- Turns the coffee from a level tube down into the cup, and closes the inside of the round head cover from below.
- Datum: where the level tube's axis meets the cover's upright axis.
- The cover is a thin steel cup, 57.4 mm inside, open at the bottom; its lower rim is 14 mm below the datum. Coffee must fall clear of it, but nothing may hang lower than 30 mm, to leave room for mugs.
- The tube comes from behind. It is 8.5 mm across up to 24.5 mm from the datum, then a 6.1 mm tip to 18.5 mm. It seals with a 6 × 2 mm O-ring.
- Two 2.9 mm screws come from behind, 10.5 mm either side at the tube's height. Their points end 20.3 mm from the datum. They clamp the cover between this part and its mount.
- Coffee at about 90 °C, food contact. 20,000 a year.

Hot coffee and two screw threads ask for a stiff food-grade plastic, so this is moulded in PPS-GF40. A 2 mm disc of 57.2 mm closes the cover with 0.1 mm to spare all round.

The nozzle reaches 27 mm down, 13 mm below the cover's rim, so drops can't run onto the steel. Its bore widens from 4.7 to 5.2 mm toward the tip, which lets the core draw out downward and leaves a wall of 1.2 mm at the end.

The level bore is stepped: 9.3 mm for the O-ring, 6.8 mm round the tube's tip, then 4.6 mm. The ring's 2 mm cord sits in a 1.6 mm gap, a fifth squeezed. Pins from the rear form these steps and the two screw holes. The bosses end on the cover's own radius, so the screws pull the sheet against a matching surface, with about 6 mm of thread engaged.

The model, in OpenSCAD:

```openscad
// Spout.

$fn = 96;

// turns that look along each direction
BACK = [-90, 0, 0];
UP = [0, 0, 0];
FRONT = [90, 0, 0];
DOWN = [180, 0, 0];
SIDES = [1, -1];
SHEET = 0.8;
DRAFT = 0.5;
PILOT = 2.4;
HEAD_D = 59;
HEAD_Y = -32.5;
AXIS_Z = 187.5;
DRAIN = 12.5;
SPOUT_Z = AXIS_Z - DRAIN;
TUBE_Y = -14;
TIP_D = 6.1;
NOZZLE_Z = 148;
HEAD_SCREW_X = 10.5;
HEAD_SCREW_L = 10;
SPOUT_R = HEAD_D / 2 - SHEET;
SPOUT_SOCKET = TUBE_Y - HEAD_Y - 1.2;
SPOUT_RING_Y = TUBE_Y + 2.5;
SPOUT_RING_D = 9.3;
FINE = 360; // facets of the large rounds
eps = 0.01;

// A round boss or pin that narrows by its draft; "over" extends its start.
module rod(point, way, d, length, draft = 0, over = 0) {
    translate(point)
        rotate(way)
            translate([0, 0, -over])
                cylinder(
                    h = length + over,
                    r1 = d / 2 + over * tan(draft),
                    r2 = d / 2 - length * tan(draft)
                );
}

// A hole that overlaps the face it opens.
module bore(point, way, d, length, draft = 0) {
    rod(point, way, d, length, draft, over = eps);
}

module nozzle_bore() {
    bore([0, 0, NOZZLE_Z - SPOUT_Z], UP, 5.2, SPOUT_Z - NOZZLE_Z + 2.3, DRAFT);
}

module spout() {
    r = SPOUT_R;
    socket = SPOUT_SOCKET;

    difference() {
        intersection() {
            union() {
                rod([0, 0, -1], UP, 2 * r - 0.2, 2, $fn = FINE);
                rod([0, 0, 0], DOWN, 8.6, SPOUT_Z - NOZZLE_Z, 1);
                sphere(4.3);
                rod([0, 0, 0], BACK, 8.6, r);
                rod([0, socket - 2, 0], BACK, 12, r);
                for (s = SIDES)
                    rod([s * HEAD_SCREW_X, r, 0], FRONT, 6.2, HEAD_SCREW_L + 2);
            }
            cylinder(h = HEAD_D, r = r, center = true, $fn = FINE);
        }
        for (s = SIDES)
            bore([s * HEAD_SCREW_X, r, 0], FRONT, PILOT, HEAD_SCREW_L);
        bore([0, r, 0], FRONT, SPOUT_RING_D, r + HEAD_Y - SPOUT_RING_Y, DRAFT);
        bore([0, r, 0], FRONT, TIP_D + 0.7, r - socket, DRAFT);
        bore([0, socket, 0], FRONT, 4.6, socket, DRAFT);
        nozzle_bore();
    }
}

spout();
```
